When a swimming robot backs onto a tank wall, two rollers normally touch first. If it pitches, the top of its stern would hit. This part takes that knock.

- Mounting face: the flat aft side of the stern plate. Two M5 screws come through it from inside, 48 mm either side of the centreline and 438 mm above the floor, and stand out 9 mm.
- Rollers: they reach 59 mm aft of that face, between 236 and 260 mm above the floor. With the robot level the bumper must stay clear of the wall.
- Hull: a round of 250 mm radius about an axis 205 mm above the floor. Nothing may stand outside it, or it will catch in the manway.
- Knock: 150 kg at 0.15 m/s, or 1.7 J.
- The tank's lining must not be scratched.
- 12 a year, in fuel and water.

A plastic block spares the lining. At twelve a year it is printed in PA12 powder, without a mould.

It stands 42 mm aft, 17 mm less than the rollers, and its aft face lies about 155 mm above their top edge. So it stays clear when the robot is level and touches at about 6° of pitch.

The block is 124 mm wide, which spreads the knock over the stern plate behind it; the screws only hold the block on. From its aft face the top slopes forward to the stern plate, so that it rides off an edge, and the upper surface is trimmed to the hull's 250 mm round. The aft face's lower and upper edges are rounded by 3 and 8 mm. On a tank's hollow wall, or with the robot a little askew, the upright edges at its two ends touch first, and sharp ones could score the lining. So they are rounded by 3 mm too, and with them the end edges of the slope and of the underside.

The screws come from inside, so the block needs threads of its own. Two 6 mm holes, 14 mm deep, take threaded metal inserts set in hot. No screw head is left outside to meet the wall.

The model, in CadQuery:

```python
"""Bumper."""

import cadquery as cq

ARCH_R, AXIS_Z = 250, 205  # the section passes a 578 mm manway bore
TOP_BOW_SCREWS = [(-48, 438), (48, 438)]
BUMPER = (42, 62, 405)

length, half, low = BUMPER
top = AXIS_Z + ARCH_R + 2

part = (
    cq.Workplane("XZ")
    .polyline([(0, low), (length, low), (length, low + 18), (6, top), (0, top)])
    .close()
    .extrude(half, both=True)
    .faces(">X")
    .edges(">Z")
    .fillet(8)
)
# The aft face's lower edge, and both ends from the underside to the slope: a hollow wall touches the ends first
part = (
    part.edges()
    .filter(lambda e: e.Center().x > 6 and (abs(e.Center().y) > half - 1 or e.Center().z < low + 1))
    .fillet(3)
)

arch = cq.Workplane("YZ", origin=(0, 0, AXIS_Z)).circle(ARCH_R).extrude(length + 1)
screws = cq.Workplane("YZ").pushPoints(TOP_BOW_SCREWS).circle(6 / 2).extrude(14)

result = part.intersect(arch).cut(screws)
```
